- Carries the ankle block of a prosthetic foot and joins it to the forefoot as a leaf spring.
- Datum: top face at the line of the two forefoot bolts; x backwards, z up.
- Forefoot: two M8 at x = 0, y = ±16 mm, clamped flat on a straight blade 54 mm wide that ends 14 mm ahead of them.
- Ankle block: 44 mm wide, with a flat seat that rises 12.9° backwards. Two M8 on the centre line at x = 89.9, z = 7.0 and x = 109.4, z = 11.5.
- The straight blade bends up towards this one in each step, and the two should roll on to each other without an edge.
- The ankle block's bolts come from below, with heads and washers up to 16 mm wide and 6 mm deep in all. A slot along the centre line of the straight blade lets them in; it widens from 9 mm at x = 8.5 to 22.6 mm at x = 128.
- Load: 2.8 kN from the ankle at push-off, with 720 N at the ball of the foot.
- Needed: 10 a year, for indoor use.

Two flat seats at 12.9° to each other have to be joined by a spring. Milling that shape from thick plate would cut the fibres, so 28 plies of carbon epoxy are cured on a curved form, then drilled in a jig and routed. The parts list files the material as phenolic laminate; plain phenolic must not be fitted.

The blade is 6.8 mm thick all along, with an estimated 200 MPa at push-off, still to be tested. It starts with 22.5 mm of flat for the bolts and ends with about 45 mm of flat for the ankle block. Five tangent arcs lie between. The first two turn only 4° over 52 mm, so the lower blade rolls on gently. The other 8.9° follow in the last 18 mm before the seat.

In plan it keeps the 54 mm of its neighbour at the front. From 58 mm behind the nose it narrows to the block's 44 mm.

The model, in FreeCAD:

```python
"""Upper blade. Here x runs forwards, and the brief's datum lies at x = 143.5, z = 7.5."""

import math
import FreeCAD as App
import Part
from FreeCAD import Vector

CLEAR = {4: 4.5, 5: 5.5, 6: 6.4, 8: 8.4}
MID_LENGTH = 163
MID_WIDTH = 54
MID_TAIL = -5.5
MID_TOP = 0.7
MID_NOSE = MID_TAIL + MID_LENGTH
MID_CORNER = 3
FOREFOOT_BOLTS = [(143.5, -16), (143.5, 16)]
UPPER_LENGTH, UPPER_T, UPPER_TAIL_W = 135, 6.8, 44
UPPER_FLAT, UPPER_ARCS, UPPER_SEAT = 22.5, (22, 30, 8, 6, 4), 45.5
UPPER_BENDS = (2.0, 2.0, 2.2, 2.5, 4.2)
UPPER_TAPER = 58  # from the nose; the blade narrows from here to its tail
FRAME_BOLTS = (12, 32)  # from the tail
FRAME_CORNER = 1.5
UPPER_NOSE = Vector(MID_NOSE, 0, MID_TOP + UPPER_T)  # origin of the blade's outline, from the nose on the top face


def upper_blade_stations(height):
    """Points (x, z) at the ends of the flats and arcs of the upper blade, at this height over its underside, from nose to tail."""
    x, z, slope = MID_NOSE, MID_TOP + height, 0
    points = [(x, z)]
    for underside, bend in [(UPPER_FLAT, 0), *zip(UPPER_ARCS, UPPER_BENDS), (UPPER_SEAT, 0)]:
        length, chord = underside - height * math.radians(bend), math.radians(slope + bend / 2)
        x, z, slope = x - length * math.cos(chord), z + length * math.sin(chord), slope + bend
        points.append((x, z))
    return points


UPPER_UNDERSIDE, UPPER_TOP = upper_blade_stations(0), upper_blade_stations(UPPER_T)
UPPER_TAIL = UPPER_TOP[-1]
SEAT_IN_BLADES = App.Placement(Vector(UPPER_TAIL[0], 0, UPPER_TAIL[1]), App.Rotation(Vector(0, 1, 0), sum(UPPER_BENDS)))  # on the blade's top face, x forward


def symmetric(side):
    """An outline that is symmetric about the x axis, from the corners (x, y) of its left side, rear to front."""
    corners = [Vector(x, y, 0) for x, y in [*((x, -y) for x, y in side), *side[::-1]]]
    return Part.Face(Part.makePolygon(corners + corners[:1]))


def upper_blade_face(points):
    """Edges of one curved face in side view, from nose to tail: a flat, tangent arcs and the seat."""
    points = [Vector(x, 0, z) for x, z in points]
    edges = [Part.LineSegment(points[0], points[1]).toShape()]
    for start, end, bend in zip(points[1:], points[2:], UPPER_BENDS):
        chord = end - start
        sag = Vector(-chord.z, 0, chord.x) * (math.tan(math.radians(bend / 4)) / 2)
        edges.append(Part.Arc(start, start + chord * 0.5 + sag, end).toShape())
    edges.append(Part.LineSegment(points[-2], points[-1]).toShape())
    return edges


def upper_blade_outline():
    tail, half, c = -UPPER_LENGTH, MID_WIDTH / 2, MID_CORNER
    return symmetric([(tail, UPPER_TAIL_W / 2 - FRAME_CORNER), (tail + FRAME_CORNER, UPPER_TAIL_W / 2), (-UPPER_TAPER, half), (-c, half), (0, half - c)])


def blade_body(under, top, outline, origin):
    """The room between a blade's two curved faces, within its outline, which is drawn from the given origin."""
    nose, tail = [
        Part.makeLine(Vector(under[i][0], 0, under[i][1]), Vector(top[i][0], 0, top[i][1]))
        for i in (0, -1)
    ]
    profile = Part.Face(Part.Wire([*upper_blade_face(under), tail, *upper_blade_face(top)[::-1], nose]))
    side_view = profile.translated(Vector(0, -MID_WIDTH, 0)).extrude(Vector(0, 2 * MID_WIDTH, 0))
    top_view = outline.translated(origin - Vector(0, 0, MID_WIDTH)).extrude(Vector(0, 0, 2 * MID_WIDTH))
    return side_view.common(top_view)


blade = blade_body(UPPER_UNDERSIDE, UPPER_TOP, upper_blade_outline(), UPPER_NOSE)

hole = Part.makeCylinder(CLEAR[8] / 2, 4 * UPPER_T, Vector(0, 0, -2 * UPPER_T))
holes = [hole.translated(Vector(x, y, MID_TOP + UPPER_T)) for x, y in FOREFOOT_BOLTS]
for s in FRAME_BOLTS:
    holes.append(hole.translated(Vector(s, 0, 0)).transformed(SEAT_IN_BLADES.toMatrix()))

result = blade.cut(holes)
Part.show(result)
```
